- Stops a valve spool at the end of its stroke, up to twice a second.
- The spool: 70 g, with a flat end 15.8 mm across, edges broken by 0.3 mm. It lands at an estimated 1 to 3 m/s and then rests with up to 201 N. It may overrun by 1 mm at most.
- Seat: a counterbore in the housing, 19 mm across and 2.7 mm deep, around a bore mouth of 16.7 mm.
- A flat cover closes the counterbore. Beyond 18.3 mm across, a groove in the cover leaves the part unsupported.
- Signal air of 2.5 bar or more enters through a 1.2 mm hole in the cover, on the axis. It must get past the part and start a resting spool against about 30 N of friction.
- Fitters renew it in the field and may turn it over.
- Greased, -10 to 60 °C; 6,000 a year.

Starting the spool is the awkward duty. With a plain 5 mm hole, air would at first act on only 20 mm² of the resting end: 5 N at 2.5 bar, against 30 N of friction. So a notch 2 mm wide and 0.8 mm deep crosses the face to the spool's edge. That bares 60 mm², or 15 N; for the rest, air must spread underneath. The other face has the same notch at right angles, so the disc works either way up.

It is 3 mm thick in a 2.7 mm seat, and the cover pinches its rim by 0.3 mm in a band 0.8 mm wide. The spool rests on about 141 mm², so 201 N gives 1.4 MPa, which NBR of 90 Shore A carries with little sinking.

Compression moulding suits it: the tool parts level with one notch's floor, and each half forms one notch. Starting, overrun and landing wear are still to be tested.

The model, in build123d:

```python
"""Bumper. Notched on both faces, so that it fits either way up."""

from build123d import *

EDGE = 0.3
SEAT_D = 19
BUMPER_D, BUMPER_HOLE, BUMPER_T = SEAT_D, 5, 3
NOTCH_W, NOTCH_DEPTH = 2, 0.8  # lets pilot air spread over the seated spool end

with BuildPart() as bumper:
    with BuildSketch():
        Circle(BUMPER_D / 2)
    extrude(amount=BUMPER_T)
    chamfer(bumper.edges().filter_by(GeomType.CIRCLE), EDGE)
    Hole(BUMPER_HOLE / 2)
    with Locations(Location(), Location((0, 0, BUMPER_T), (0, 0, 90))):
        Box(2 * BUMPER_D, NOTCH_W, 2 * NOTCH_DEPTH, mode=Mode.SUBTRACT)

result = bumper.part
```
